A motor stack rides up and down in a wafer robot, and cables follow it in a free loop. This part holds the moving end of one loop.

- Heights count from the stack's middle.
- It mounts on two upright flats in one plane, each 29 mm wide, from +100 to +130 and from -130 to -100. Each has an M5 thread on the centreline, at +108 and -108.
- Between the flats the stack lies 14 mm further back.
- P-clips, 12 mm wide with 1.6 mm legs and M5 × 8 screws, sit on the outer side at +95 and -124.
- Nothing may stand more than 15 mm out from the flats, clips apart.
- Load: a few newtons of cable, in room air.
- 400 a year.

The job is to bridge 216 mm between two threads and offer two more. A straight length of 20 × 8 mm aluminium flat bar does that with no bending or milling. It is sawn to 250 mm, which leaves 10 mm beyond the upper screw and 8 mm beyond the lower clip's thread.

The 8 mm thickness comes from the clip screws. After the 1.6 mm legs, an M5 × 8 screw enters 6.4 mm, so it holds by more than its diameter and does not touch the stack behind. The 20 mm width stays within the 29 mm flats.

Two 5.5 mm holes take the mounting screws, and two M5 threads take the clips. All four lie on one centreline and are drilled from one side in a jig. The upper clip is 13 mm from its neighbouring screw, so an 8.5 mm screw head clears the clip by nearly 3 mm.

The model, in CadQuery:

```python
"""Cable bar. It spans the stack's two flats, and carries the moving end of a cable loop; z = 0 is the floor, 430 below the stack's middle as drawn."""

import cadquery as cq

CLEARANCE = {3: 3.4, 4: 4.5, 5: 5.5, 6: 6.6, 8: 9}

BAR_W = 20
BAR_T = 8
BAR_Z = (298, 548)
BAR_SCREW_Z, BAR_CLIP_Z = 8, (525, 306)  # each mounting screw's distance from the inner end of its flat; the heights of the clips of the bundle and of its longest lead
STACK_Z = 430
MIDDLE_H = 44
RING_T = 6
HOUSING_H = 66
HOUSING_Z = MIDDLE_H / 2 + RING_T
HEAD_Z = HOUSING_Z + HOUSING_H + RING_T

BAR_SCREWS = [(0, STACK_Z + side * (HEAD_Z + BAR_SCREW_Z)) for side in (1, -1)]

bar = (
    cq.Workplane("XY", origin=(0, 0, BAR_Z[0]))
    .rect(BAR_T, BAR_W)
    .extrude(BAR_Z[1] - BAR_Z[0])
    .copyWorkplane(cq.Workplane("YZ", origin=(BAR_T / 2, 0, 0)))
    .pushPoints(BAR_SCREWS)
    .hole(CLEARANCE[5])
    .copyWorkplane(cq.Workplane("YZ", origin=(BAR_T / 2, 0, 0)))
    .pushPoints([(0, z) for z in BAR_CLIP_Z])
    .hole(5)
)

result = bar
```
